- Closes the top of the robot's front sensor housing and carries the thermal camera's own battery and switch.
- Housing mouth, seen from above: an opening 56 x 114 mm with 16 mm corner radii, through a top wall 2.4 mm thick. The camera's top lies 8 mm below the rim. Datum: the mouth's centre and rim, with the long side across the robot.
- Battery: 28 x 92 x 36 mm with 9 mm rounded edges, 105 g. It lies lengthwise across the robot and must not slide in a knock.
- Switch: 20 x 14 x 16 mm, beside one end of the battery.
- Thin leads go from the switch down to the camera.
- Another unit stands 55 mm behind the mouth's centre, on a plate whose edge comes to 48 mm, just above the rim.
- Five a year. The robot bumps into things nose first, so weight up here is unwelcome.

The cap has to be light, hold an odd-shaped battery and soften knocks, all for five pieces a year. A block of stiff foam does this without ribs, clips or a mould. It is milled, the spigot first.

The spigot is 55.6 x 113.6 mm and 5 mm deep, 0.2 mm clear of the mouth all round, so it locates the cap; tape holds it. The block above is 68 x 130 mm and covers the joint. It is 62 mm high, with its upper edges broken.

The battery lies in a bed cut to its outline, 7 mm deep at the middle and sloping by 8°. At the low end, next to the switch, this leaves a heel 13 mm deep. The switch stands on the flat beside it, and an 8 mm hole takes the leads straight down.

The bed alone does not hold the battery: at the high end it is only 0.6 mm deep, and at the middle its walls end 11 mm below the battery's centre. Double-sided acrylic foam tape on the bed's floor keeps it from sliding. The battery's underside is flat over 10 x 74 mm, so a knock of 20 g, or 21 N, loads the tape with 0.03 N/mm²; it bears about 0.08 for a moment.

Against tipping this tape is too narrow. In a bump on the nose the bed's front wall stops the battery 11 mm below its centre, and 21 N x 11 mm = 230 N·mm load the tape's rear edge with 230 / (74 x 10² / 6) = 0.19 N/mm². So a 25 mm strip of cloth tape must also go tightly over the battery's middle and 50 mm down the block's front and back. Its rear run passes 35 mm from the wall's edge, over which the battery tips, so it takes the 230 N·mm with 7 N, or 0.006 N/mm² where it sticks to the foam.

The part in FreeCAD (millimetres):

```python
"""Foam cap."""

import FreeCAD as App
import Part
from FreeCAD import Vector

SENSOR_MOUTH, MOUTH_CORNER, FOAM_PLUG, FOAM_LEAD_AT, FOAM_LEAD_HOLE = (56, 114), 16, 5, (-19, -46), 8
FOAM = (68, 130, 62)
PACK, PACK_CORNER, PACK_AT, PACK_TILT, PACK_BED = (28, 92, 36), 9, (7, 10), 8, 7  # the bed's depth under the pack's middle
FOAM_CORNER, FOAM_SPIGOT, BED_CORNER = 7, (SENSOR_MOUTH[0] - 0.4, SENSOR_MOUTH[1] - 0.4), PACK_CORNER - 1
PACK_SEAT = App.Placement(Vector(*PACK_AT, FOAM[2] - PACK_BED), App.Rotation(Vector(1, 0, 0), PACK_TILT))


def rounded_block(length, width, height, radius, z=0):
    """A block centred on the Z axis, standing on z, with rounded upright edges."""
    block = Part.makeBox(length, width, height, Vector(-length / 2, -width / 2, z))
    return block.makeFillet(radius, [e for e in block.Edges if e.BoundBox.ZLength > height / 2])


cap = rounded_block(*FOAM, FOAM_CORNER)
cap = cap.makeChamfer(2, [e for e in cap.Edges if e.CenterOfMass.z > FOAM[2] - 0.01])
cap = cap.fuse(rounded_block(*FOAM_SPIGOT, FOAM_PLUG, MOUTH_CORNER, -FOAM_PLUG)).removeSplitter()

# the pack's sloping bed
bed = rounded_block(*PACK, BED_CORNER).transformed(PACK_SEAT.toMatrix())
cap = cap.cut(bed)

lead_hole = Part.makeCylinder(FOAM_LEAD_HOLE / 2, FOAM[2] + FOAM_PLUG + 2, Vector(*FOAM_LEAD_AT, -FOAM_PLUG - 1))
cap = cap.cut(lead_hole)

result = cap
Part.show(result)
```
